We need the wall that runs round a chain drive and keeps out fingers and soil. It fills the 120 mm between a flat steel plate and a sheet cover, and it comes off with the cover.

Datum: the wheel axle, with the small shaft 522 mm away along x. On the axle, sprocket and chain reach a radius of 93 mm, and a disc of 94 mm radius lies against the plate. On the small shaft the chain reaches 51 mm. Four M8 screws with 16.6 mm washers sit there at 38 mm along and 38 mm across from the shaft. Shaft and screws move up to 6 mm either way along x when the chain is tensioned.

It gets clods, rain and the odd boot. 60 a year.

The wall has to follow two circles of different size, so I make it as one closed band. A strip of 1.52 mm S235, 120 mm wide and about 1.58 m long, is laser-cut, rolled to both circles and welded shut. The 0.4 mm seam is in the middle of a straight, away from the rolled parts. The band is then welded to the cover and powder coated.

The inside radius at the axle is 96 mm. That clears the 94 mm disc by 2 mm and the chain, where it is seated on the teeth, by 3 mm.

At the small shaft the screws decide, not the chain. With the shaft at its outer limit a screw stands 44 mm along and 38 mm across, and its washer reaches a radius of 66.4 mm. A 72 mm inside radius leaves 5.6 mm. The straights join the two arcs tangentially, so the gap to the chain grows towards the small end.

The model, in CadQuery:

```python
"""Guard band. The origin is at the seam, on the outer face and midway across the width, which lies along y.
The axle is at x = -261, z = 97.5 and the small shaft at x = 260.6, z = 73.5; both run along y."""

import math
import cadquery as cq


def sin(degrees):
    return math.sin(math.radians(degrees))


def cos(degrees):
    return math.cos(math.radians(degrees))


T15 = 1.52
CHAIN_PITCH = 19.05
CHAIN_LINKS = 76
SMALL_TEETH = 14
LARGE_TEETH = 28
SMALL_R, LARGE_R = (teeth * CHAIN_PITCH / (2 * math.pi) for teeth in (SMALL_TEETH, LARGE_TEETH))
CHAIN_FREE = CHAIN_PITCH * (CHAIN_LINKS - (SMALL_TEETH + LARGE_TEETH) / 2)
CHAIN_SPAN = (CHAIN_FREE + math.sqrt(CHAIN_FREE**2 - 8 * (LARGE_R - SMALL_R) ** 2)) / 4
GUARD_R = (96, 72)
GUARD_DEPTH = 120
SEAM = 0.4  # gap where the ends of a band meet
GUARD_SPLAY = math.degrees(math.asin((GUARD_R[0] - GUARD_R[1]) / CHAIN_SPAN))
GUARD_STRAIGHT = CHAIN_SPAN * cos(GUARD_SPLAY)
thickness = T15
width = GUARD_DEPTH

small_x = (GUARD_STRAIGHT - SEAM) / 2
large_x = small_x - GUARD_STRAIGHT


def bend_point(x, radius, skin, angle):
    """Point at an angle on a bend, skin outside its inner radius."""
    reach = radius + skin
    return (x + reach * cos(angle), radius + thickness + reach * sin(angle))


# Outer and inner outlines of the closed band
strip = cq.Workplane("XZ")
for skin in (thickness, 0):
    strip = (
        strip.moveTo(*bend_point(large_x, GUARD_R[0], skin, -90))
        .lineTo(*bend_point(small_x, GUARD_R[1], skin, -90))
        .threePointArc(
            bend_point(small_x, GUARD_R[1], skin, -GUARD_SPLAY),
            bend_point(small_x, GUARD_R[1], skin, 90 - 2 * GUARD_SPLAY),
        )
        .lineTo(*bend_point(large_x, GUARD_R[0], skin, 90 - 2 * GUARD_SPLAY))
        .threePointArc(
            bend_point(large_x, GUARD_R[0], skin, 180 - GUARD_SPLAY),
            bend_point(large_x, GUARD_R[0], skin, -90),
        )
        .close()
    )
strip = strip.extrude(width / 2, both=True)

# Open the seam
seam = cq.Workplane("XY").box(SEAM, 2 * width, 4 * thickness).translate((-SEAM / 2, 0, 0))

result = strip.cut(seam)
```
